The pump's rating plate goes on the front of its upright barrel, where it must stay readable for years.

- Two upright rails on the barrel carry it, 32° either side of the front. Each is 6 mm wide, with its flat outer face 63.75 mm from the barrel axis.
- Each rail has two M2 holes, 80 mm apart, centred 80 mm above the barrel's lower end. Pan heads are 4 mm across.
- A cooling tube passes above; nothing may rise past 128 mm.
- The barrel, 120.65 mm outside, is hot behind the plate, up to 230 °C, so the plate must not touch it.
- Acetone and alcohol get wiped over it.
- Annual need: 200.

Heat and solvents rule out a printed label or paint, so the plate is bare nickel silver, which doesn't rust and rolls easily when cold. It is laser-cut from 0.76 mm sheet and rolled to the barrel's curve.

A blank plate wouldn't do its job, so the rating, 200 V and 550 W, is laser-engraved across the middle, 0.2 mm deep, while the sheet is still flat. Its capitals are about 4 mm high. The same pass adds what the model leaves out, in letters at least 3 mm high: the maker's name and type above the rating, and below it the serial number, which changes from plate to plate. The brief doesn't give the maker's name and type, so the lead engineer must supply them before the first plate is engraved.

The inside radius is 63.8 mm, which is where the edges of the flat rails lie. The plate therefore rests on the rails without being bent by its screws, and stands about 3.5 mm off the hot barrel.

It spans 35.5° to each side of the front, an arc of 79 mm. That leaves 2.7 mm of metal beyond the screw holes. It is 88 mm high, from 36 to 124 mm, so it passes the hole centres by 4 mm at top and bottom and stays under the cooling tube. The four holes are 2.4 mm, which gives the M2 screws some play for errors in the rails' spacing.

The model, in build123d:

```python
"""Nameplate. The origin is on the barrel's axis at the plate's mid-height, 80 mm above the barrel's lower end; the front is -Y."""

from math import hypot
from build123d import *

BARREL_D = 120.65
BARREL_R = BARREL_D / 2
PLATE_T = 0.76
PLATE_H = 88
PLATE_ANGLE = 35.5
PLATE_HOLE = 2.4
RATING, LETTER_SIZE, ENGRAVE_DEPTH = "200 V 550 W", 6, 0.2  # capitals are about 0.7 of the letter size
RAIL_W, RAIL_T, RAIL_ANGLE, SCREW_PITCH = 6, 3.42, 32, 80
PLATE_R = hypot(BARREL_R + RAIL_T, RAIL_W / 2)


def radial(radius, angle, z, x=0):
    """A plane on an upright cylinder: z outward, x round it, y up."""
    out = Vector(1, 0, 0).rotate(Axis.Z, angle)
    return Plane(Vector(x, 0, z) + out * radius, x_dir=out.rotate(Axis.Z, 90), z_dir=out)


with BuildPart() as plate:
    with BuildSketch(Plane.XZ.rotated((0, 0, -90 - PLATE_ANGLE))), Locations((PLATE_R + PLATE_T / 2, 0)):
        Rectangle(PLATE_T, PLATE_H)
    revolve(revolution_arc=2 * PLATE_ANGLE)
    with Locations(*[radial(PLATE_R, -90 + side * RAIL_ANGLE, 0) for side in (-1, 1)]):
        with GridLocations(0, SCREW_PITCH, 1, 2):
            Hole(PLATE_HOLE / 2, 2 * PLATE_T)
    # The laser adds the maker's name, type and serial number from its own file
    with BuildPart(mode=Mode.SUBTRACT):
        with BuildSketch(Plane.XZ):
            Text(RATING, LETTER_SIZE)
        extrude(amount=BARREL_D)
        Cylinder(PLATE_R + PLATE_T - ENGRAVE_DEPTH, PLATE_H, mode=Mode.SUBTRACT)

result = plate.part
```
